- The plug closes the top of a hollow drone leg, so that one screw from above can draw the leg up into its socket.
- Leg: flat oval carbon tube, 36 x 14 mm outside and 32 x 10 inside, leaning 6 degrees from the screw in the plane of its wide side.
- Screw: M5, in a knurled insert 6 mm across and 10 long, flush with the plug's top. That top is the datum.
- The tube ends 10 mm below the top. The socket grips the tube's skin down to about 43 mm.
- A 6 mm hole for an antenna lead crosses the leg with its upper edge 57 mm down; it must stay open.
- In a hard landing the leg bends across its flats with 240 N m at the socket's mouth.
- Outdoors, to -25 °C.
- 240 a year.

Bending could crush the thin oval where it leaves the socket, so the plug should back the tube's flats there as well as hold a thread.

Its spigot is 42 mm long and ends 52 mm below the top. That is about 9 mm past the socket's mouth and 5 mm short of the lead's hole. At 31.7 x 9.7 mm it leaves 0.15 mm for glue all round.

The head fills the 10 mm above the tube but stands 0.8 mm inside the tube's outline. The tube, not the nylon, then bears in the socket. The head's top is cut square to the screw, 6 degrees off the leg's own axis, and the insert's hole is 12 mm deep. That hole is 5.6 mm wide, 0.4 mm narrower than the insert, which is melted in. In a 6 mm hole the knurl would have no nylon to bite, and the screw could pull it out.

Powder-printed PA12 gives the oval, the slanted head and the hole in one piece. Both ends are chamfered by 0.8 mm, which helps the spigot into the glued bore.

CAD program (build123d, mm):

```python
"""Leg plug. Bonded into the leg's top; one screw draws it up into the socket. The origin is the middle of the plug's own top, and y runs up along the screw.
Its head stands back from the tube's skin, so that the tube bears in the socket, and its spigot backs the tube's flats down past the socket's mouth."""

from build123d import *

RAKE = 6
OVAL = (36, 14)
LEG_WALL, PLUG_L, PLUG_RELIEF = 2, 42, 0.8
PLUG_HEAD = 10


def point(place, *local):
    return (place * Location(local)).position


def way(place, *local):
    return point(place, *local) - place.position


def oval(size, at=(0, 0), radius=None, angle=0):
    """A slot, a circle or, with a radius, a rounded rectangle."""
    with BuildSketch() as sketch:
        with Locations(at):
            if radius:
                RectangleRounded(*size, radius, rotation=angle)
            elif size[0] == size[1]:
                Circle(size[0] / 2)
            else:
                SlotOverall(*size, rotation=angle)
    return sketch.sketch


LEG_PLACE = Location((0, 0, 0), (0, 0, RAKE))  # its y is the leg's own axis


def oval_section(grow=0.0):
    return oval([size + 2 * grow for size in OVAL])


end = Plane(point(LEG_PLACE, 0, -PLUG_HEAD, 0), x_dir=way(LEG_PLACE, 1, 0, 0), z_dir=way(LEG_PLACE, 0, 1, 0))
with BuildPart() as plug:
    with BuildSketch(end):
        add(oval_section(-PLUG_RELIEF))
    extrude(amount=2 * PLUG_HEAD)
    split(bisect_by=Plane.XZ)
    with BuildSketch(end):
        add(oval_section(-LEG_WALL - 0.15))
    extrude(amount=-PLUG_L)
    tips = plug.faces().sort_by(Axis.Y)
    chamfer(tips[0].edges() + tips[-1].edges(), 0.8)
    with Locations(Location((0, 0, 0), (-90, 0, 0))):
        Hole(5.6 / 2, 12)  # 0.4 narrower than the insert, whose knurl is melted in

result = plug.part
```
